The turret of a CNC lathe drives this part, which passes the torque to a tool holder's input shaft. It is engaged every time the station is called up, among emulsion and fine chips.

Distances are from the holder's mounting face:
- The shank ends at 45; the coupling must not rub on it.
- The shaft is 12 mm across, with two flats 9.5 mm apart from 46 to 52.8. Full round shaft below 46 makes a step.
- The shaft's end takes an M5 screw with a 15 mm washer, whose head reaches 57.
- The turret's driver needs a crown 24 mm across that ends at 59, with six slots at 60°, 3.5 deep, 3.2 wide at the floor and flaring 10° a side.
- Torque 18 Nm, up to 5,000 rpm.
- Yearly need: 300.

Repeated engagement wears the slots' flanks, so the part is 16MnCr5, turned, milled and case hardened.

It is 13 mm long, from 46 to 59, and clears the shank's end by 1 mm. The lower 7 mm has the 12 mm bore with its two flats, and stops on the step where the shaft's flats end. Above that a 15.5 mm recess sinks the washer and screw, so the head stays below the crown's end.

Three cuts straight across make all six slots. The ring they leave is 4.25 mm thick. At its mean radius of 9.9 mm, 18 Nm is 1,820 N, or 304 N a slot if all share. Over 4.25 x 3.5 mm that presses with only 20 MPa.

CAD program (OpenSCAD, mm):

```openscad
// Coupling. Its axis is z; z = 0 lies 86 mm below the holder's mounting face, which is at FACE.

$fn = 96;

EDGE = 0.5;
FACE = 86;
SHANK_TOP = FACE + 45;
SMALL_SEAT = [12, 9.5];  // diameter, across the flats
COUPLING_D = 24;
COUPLING_Z = SHANK_TOP + 1;
COUPLING_TOP = FACE + 59;
DOG_W = 3.2;
DOG_DEPTH = 3.5;
DOG_SLOPE = 10;
DOG_ANGLES = [0, 60, 120];
WASHER_ROOM = 15.5;
COUPLING_FLOOR = 139;
eps = 0.01;

module solid() {
    r = COUPLING_D / 2;
    rotate_extrude()
        polygon([
            [0, COUPLING_Z],
            [r - EDGE, COUPLING_Z],
            [r, COUPLING_Z + EDGE],
            [r, COUPLING_TOP - EDGE],
            [r - EDGE, COUPLING_TOP],
            [0, COUPLING_TOP]
        ]);
}

module flatted_bore(seat) {
    linear_extrude(COUPLING_TOP)
        intersection() {
            circle(d = seat[0]);
            square([seat[1], 2 * seat[0]], center = true);
        }
}

// Slot across the whole face, widening towards the top.
module dog_slot() {
    bottom = DOG_W / 2;
    top = bottom + (DOG_DEPTH + eps) * tan(DOG_SLOPE);
    rotate([90, 0, 90])
        linear_extrude(2 * COUPLING_D, center = true)
            polygon([
                [-bottom, COUPLING_TOP - DOG_DEPTH],
                [bottom, COUPLING_TOP - DOG_DEPTH],
                [top, COUPLING_TOP + eps],
                [-top, COUPLING_TOP + eps]
            ]);
}

module coupling() {
    difference() {
        solid();
        translate([0, 0, COUPLING_FLOOR])
            cylinder(d = WASHER_ROOM, h = COUPLING_TOP - COUPLING_FLOOR + eps);
        flatted_bore(SMALL_SEAT);
        for (angle = DOG_ANGLES)
            rotate([0, 0, angle])
                dog_slot();
    }
}

coupling();
```
